- Front end of a 60 mm servo motor: carries the front bearing and bolts the motor to its machine. 20,000 a year.
- Datum: mounting face, z rearward; seen from the rear, y up.
- Machine: 60 square flange, pilot 50 h6 x 3 forward, four M5 on a 70 circle at 45°, heads behind the flange.
- Bearing 35 x 11, z 3 to 14, stopped at its rear: 340 N radial; axially 90 N rearward and, through the cap's screws, 130 N forward.
- Cap 45.94 across, back at z 3; three M2.5 on a 40 circle at 90, 210, 330°; O-ring gap behind it 0.8. It bears on the bearing's outer ring alone; its screws, at 0.3 N m each, clamp that ring with about 1,800 N.
- Housing: joint z 18, spigot 56.9 x 2, O-ring gap 0.8 before it, 2 mm dowel at (-16.5, -26.7).
- Four M3 tie screws at (-16.5, 26.7) and quarter-turns; heads with washers, 4 high, stay behind z 0.
- A 31 mm rotor enters from the front.
- Winding: radii 16 to 26.3, from z 14 outside radius 24, sloping to z 16 at 17.
- 110 °C, splashes.

Pilot and bearing seat must share one axis, while the rest is bosses and pockets. At 20,000 a year that is an A380 die casting with 0.5 mm of stock on its turned faces. Pilot and seat are cut in one chucking.

The bearing sits in a boss about 3 mm thick. Its shoulder leaves a 32 mm passage, 0.5 mm a side round the rotor. The lip behind the bearing is only 1.1 mm thick, and takes the clamp of the cap's screws as well as the 90 N: 3 x 0.3 N m / (0.2 x 2.5 mm) + 90 N = 1,890 N. That shears it at 16 MPa and, with a lever of about 1 mm, bends it at about 85 MPa; A380 yields at about 160 MPa, so it holds. The boss's rear corner is rounded by 2.5 mm, which keeps it about 0.5 mm off the sloping winding.

Between cap recess and rear cavity the web is just 1.7 mm, so six ribs tie the boss to the outer wall. Three of them also back the cap screws' bosses.

The tie screws' notches are cast 4.6 mm deep, so the heads end 0.6 mm below the face. An undercut at the pilot's root lets a sharp-edged bore seat flat. The thinnest wall, about 0.9 mm, is where the corner channels pass the spigot recess.

The part in build123d (millimetres):

```python
"""Front shield."""

import functools
import math
from build123d import *

DRAFT = 1  # outer walls of castings and mouldings
STOCK = 0.5  # on cast faces that are machined
CAST_R = 1.5  # inside corners of castings
EDGE = 0.3  # broken edges and small lead-ins
LEAD_IN = 0.5
RELIEF_W = 1
FRAME = 60
CHANNEL = 19.5  # from the axis to the walls of the corner channels
CHANNEL_R = 5
LOBE_R = 1.5
LOBE_ALONG, LOBE_OUT = 16.5, 26.7  # centre of a lobe: tie screws in one pinwheel; the other is that of the cover screws at the motor's rear, and here holds only the dowel
HOUSING_Z = 18
FLANGE_T, FLANGE_R = 6, 5
MOUNT_PCD, MOUNT_D = 70, 5.5
PILOT_D, PILOT_H = 50, 3  # h6
PILOT_RELIEF = 0.3  # undercut at its root, so that a sharp-edged bore seats on the face
NOTCH_W, NOTCH_DEPTH, NOTCH_R = 7, 4.6, 0.8  # as cast; the tie screws' heads stay behind the face
CLEAR = {2: 2.4, 2.5: 2.9, 3: 3.4}
TAP_DRILL = {2: 1.6, 2.5: 2.05, 3: 2.5, 5: 4.2}
PITCH = {2: 0.4, 2.5: 0.45, 3: 0.5, 5: 0.8}
CAP_THREAD = 5.2
SPIGOT_D = 57
SPIGOT_L = 2
ORING_GAP = 0.8
RECESS = SPIGOT_L + ORING_GAP
CAVITY_D = 54
DOWEL_D = 2
DOWEL_DEPTH = 4.5
DOWEL_PLAY = 0.05
CAP_D = 46
CAP_T = 3
CAP_GAP = ORING_GAP  # the cap bears on the outer ring alone; an O-ring round that ring seals the gap
CAP_FLOOR_Z = CAP_T + CAP_GAP
CAP_PCD = 40
FRONT_BEARING, FRONT_BEARING_Z = (15, 35, 11, 21.4), CAP_T  # 6202
SHOULDER_Z = FRONT_BEARING_Z + FRONT_BEARING[2]
FRONT_FLOOR_Z, FRONT_RIB_Z, PASSAGE_D = 5.5, 12.2, 32
FRONT_BOSS_D, FRONT_BOSS_Z, FRONT_BOSS_R = 41, 15.1, 2.5  # the boss's rounded corner stays about 0.5 off the winding
RIB_W, SCREW_BOSS_D = 2, 6


def polar(radius, angle):
    return radius * math.cos(math.radians(angle)), radius * math.sin(math.radians(angle))


def turned_by(x, y, angle):
    c, s = polar(1, angle)
    return x * c - y * s, x * s + y * c


QUARTERS = (0, 90, 180, 270)
TIES = [turned_by(-LOBE_ALONG, LOBE_OUT, a) for a in QUARTERS]
COVER_SCREWS = [turned_by(LOBE_ALONG, LOBE_OUT, a) for a in QUARTERS]
DOWEL_AT = COVER_SCREWS[2]
MOUNTS = [polar(MOUNT_PCD / 2, 45 + a) for a in QUARTERS]
CAP_SCREWS = [polar(CAP_PCD / 2, a) for a in (90, 210, 330)]


def half_section(*points):
    """The section of a round feature, from (radius, z) corners; a third number rounds that corner."""
    with BuildSketch(Plane.XZ) as section:
        with BuildLine():
            Polyline(*[p[:2] for p in points], close=True)
        make_face()
        for r, z, radius in (p for p in points if len(p) > 2):
            fillet(corners_at(section, [(r, z)]), radius)
    return section.sketch


def corners_at(sketch, points):
    return [v for v in sketch.vertices() if any(math.dist((v.X, v.Y), p) < 0.01 for p in points)]


def fourfold(quarter, z=0.0):
    """An outline from the (x, y, radius) corners of its first quarter."""
    with BuildSketch(Plane.XY.offset(z)) as outline:
        Polygon(*[turned_by(x, y, a) for a in QUARTERS for x, y, _ in quarter], align=None)
        for x, y, radius in quarter:
            fillet(corners_at(outline, [turned_by(x, y, a) for a in QUARTERS]), radius)
    return outline.sketch


def body_outline(z=0.0, inset=0.0):
    """The square with its four corner channels."""
    side, channel = FRAME / 2 - inset, CHANNEL - inset
    return fourfold([(side, channel, LOBE_R - inset), (channel, channel, CHANNEL_R + inset), (channel, side, LOBE_R - inset)], z)


def drafted(outline, height, angle=DRAFT):
    """An outline extruded along z, whose sides lean inward as they rise."""
    with BuildPart() as prism:
        extrude(outline, amount=height)
        draft(prism.faces().filter_by(Plane.XY, reverse=True), Plane.XY.offset(outline.center().Z), angle)
    return prism.part


@functools.cache
def tapped_hole(size, thread):
    """A blind tapped hole that runs down from z = 0: sunk mouth, thread, and the drill's run-out."""
    r, core, sink = size / 2, TAP_DRILL[size] / 2, 0.05 * size
    drilled = drilled_depth(size, thread)
    with BuildPart() as hole:
        revolve(half_section((0, 0), (r + sink, 0), (r, -sink), (r, -thread), (core, -thread), (core, -drilled), (0, -drilled - point_of(2 * core))), Axis.Z)
    return hole.part


def drilled_depth(size, thread):
    return thread + 2 * PITCH[size]


def point_of(d):
    """Height of the point of a 140 degree drill."""
    return d / 2 * math.tan(math.radians(20))


@functools.cache
def dowel_hole(d):
    """A blind reamed hole that runs down from z = 0."""
    with BuildPart() as hole:
        revolve(half_section((0, 0), (d / 2 + EDGE, 0), (d / 2, -EDGE), (d / 2, -DOWEL_DEPTH), (0.95, -DOWEL_DEPTH), (0.95, -DOWEL_DEPTH - 0.6), (0, -DOWEL_DEPTH - 0.6 - point_of(1.9))), Axis.Z)
    return hole.part


def facing_front(point, z):
    return Location((*point, z), (180, 0, 0))


@functools.cache
def front_shield_casting():
    """As it leaves the die, parted at the back of the flange."""
    seat, recess_z = FRONT_BEARING[1] / 2, HOUSING_Z - RECESS
    with BuildPart() as casting:
        with BuildSketch(Plane.XY.offset(FLANGE_T)):
            RectangleRounded(FRAME, FRAME, FLANGE_R)
        extrude(amount=-FLANGE_T - STOCK, taper=DRAFT)
        add(drafted(body_outline(FLANGE_T), HOUSING_Z - FLANGE_T + STOCK))
        revolve(half_section((0, -STOCK), (PILOT_D / 2 + 0.6, -STOCK), (PILOT_D / 2 + 0.4, -PILOT_H - STOCK), (0, -PILOT_H - STOCK)), Axis.Z)
        # cored from the front: the cap's recess, the bearing seat and the rotor's passage
        revolve(half_section((0, -PILOT_H - STOCK), (CAP_D / 2 - 0.3, -PILOT_H - STOCK), (CAP_D / 2 - 0.7, CAP_FLOOR_Z - STOCK, 0.6), (seat - 0.3, CAP_FLOOR_Z - STOCK), (seat - 0.8, SHOULDER_Z - STOCK, 0.6),
                             (PASSAGE_D / 2 - 0.4, SHOULDER_Z - STOCK), (PASSAGE_D / 2 - 0.6, FRONT_BOSS_Z), (0, FRONT_BOSS_Z)), Axis.Z, mode=Mode.SUBTRACT)
        # cored from the rear: the room round the bearing boss
        revolve(half_section((0, HOUSING_Z + STOCK), (SPIGOT_D / 2 - 0.4, HOUSING_Z + STOCK), (SPIGOT_D / 2 - 0.6, recess_z + STOCK, 0.6), (CAVITY_D / 2, recess_z + STOCK),
                             (CAVITY_D / 2 - 0.5, FRONT_FLOOR_Z, CAST_R), (FRONT_BOSS_D / 2 + 0.5, FRONT_FLOOR_Z, CAST_R), (FRONT_BOSS_D / 2, FRONT_BOSS_Z, FRONT_BOSS_R), (0, FRONT_BOSS_Z)), Axis.Z, mode=Mode.SUBTRACT)
        with BuildSketch(Plane.XY.offset(FRONT_RIB_Z)):  # ribs
            with PolarLocations(CAVITY_D / 2 - 3.5, 6, 30):
                Rectangle(8, RIB_W)
        extrude(amount=FRONT_FLOOR_Z - FRONT_RIB_Z - 0.5, taper=-2)
        with BuildSketch(Plane.XY.offset(FRONT_RIB_Z - 0.5)):  # bosses of the cap screws
            with Locations(*[(1.04 * x, 1.04 * y) for x, y in CAP_SCREWS]):
                Circle(SCREW_BOSS_D / 2 - 0.5)
        extrude(amount=FRONT_FLOOR_Z - FRONT_RIB_Z, taper=-2)
        with BuildSketch(Plane.XY.offset(NOTCH_DEPTH)):  # notches for the heads of the tie screws
            with PolarLocations(0, 4):
                with Locations((-LOBE_ALONG, LOBE_OUT + NOTCH_W / 2)):
                    SlotCenterToCenter(NOTCH_W, NOTCH_W - 0.3, rotation=90)
        extrude(amount=-NOTCH_DEPTH - STOCK, taper=-2, mode=Mode.SUBTRACT)
        fillet(casting.edges().filter_by(lambda e: abs(e.bounding_box().size.Z - NOTCH_DEPTH - STOCK) < 0.01 and max(abs(e.center().X), abs(e.center().Y)) > FRAME / 2 - EDGE), NOTCH_R)
    return casting.part


def front_shield_face():
    """The turned line of the mounting side, from the corners inward: (radius, z)."""
    pilot, recess, seat, passage = PILOT_D / 2, CAP_D / 2, FRONT_BEARING[1] / 2, PASSAGE_D / 2
    outer = [(FRAME * 0.75, 0), (pilot, 0), (pilot, -PILOT_H + LEAD_IN), (pilot - LEAD_IN, -PILOT_H)]
    inner = [(recess + EDGE, -PILOT_H), (recess, -PILOT_H + EDGE), (recess, CAP_FLOOR_Z), (seat + EDGE, CAP_FLOOR_Z), (seat, CAP_FLOOR_Z + EDGE), (seat, SHOULDER_Z), (passage, SHOULDER_Z), (passage, FRONT_BOSS_Z + 0.1)]
    return outer, inner


outer, inner = front_shield_face()
recess = SPIGOT_D / 2
with BuildPart() as shield:
    add(front_shield_casting())
    revolve(half_section(*outer, *inner, (0, inner[-1][1]), (0, -2 * PILOT_H), (outer[0][0], -2 * PILOT_H)), Axis.Z, mode=Mode.SUBTRACT)
    revolve(half_section((FRAME, HOUSING_Z), (recess + EDGE, HOUSING_Z), (recess, HOUSING_Z - EDGE), (recess, HOUSING_Z - RECESS), (0, HOUSING_Z - RECESS), (0, HOUSING_Z + 1), (FRAME, HOUSING_Z + 1)), Axis.Z, mode=Mode.SUBTRACT)
    revolve(half_section((PILOT_D / 2 - PILOT_RELIEF, 0), (PILOT_D, 0), (PILOT_D, -RELIEF_W), (PILOT_D / 2 - PILOT_RELIEF, -RELIEF_W)), Axis.Z, mode=Mode.SUBTRACT)
    with Locations(*[facing_front(p, 0) for p in MOUNTS]):
        CounterSinkHole(MOUNT_D / 2, MOUNT_D / 2 + EDGE, FLANGE_T + 0.1, 90)
    with Locations(*TIES):
        Hole(CLEAR[3] / 2)
    with Locations(*[facing_front(p, CAP_FLOOR_Z) for p in CAP_SCREWS]):
        add(tapped_hole(2.5, CAP_THREAD), mode=Mode.SUBTRACT)
    with Locations((*DOWEL_AT, HOUSING_Z)):
        add(dowel_hole(DOWEL_D + DOWEL_PLAY), mode=Mode.SUBTRACT)

result = shield.part
```
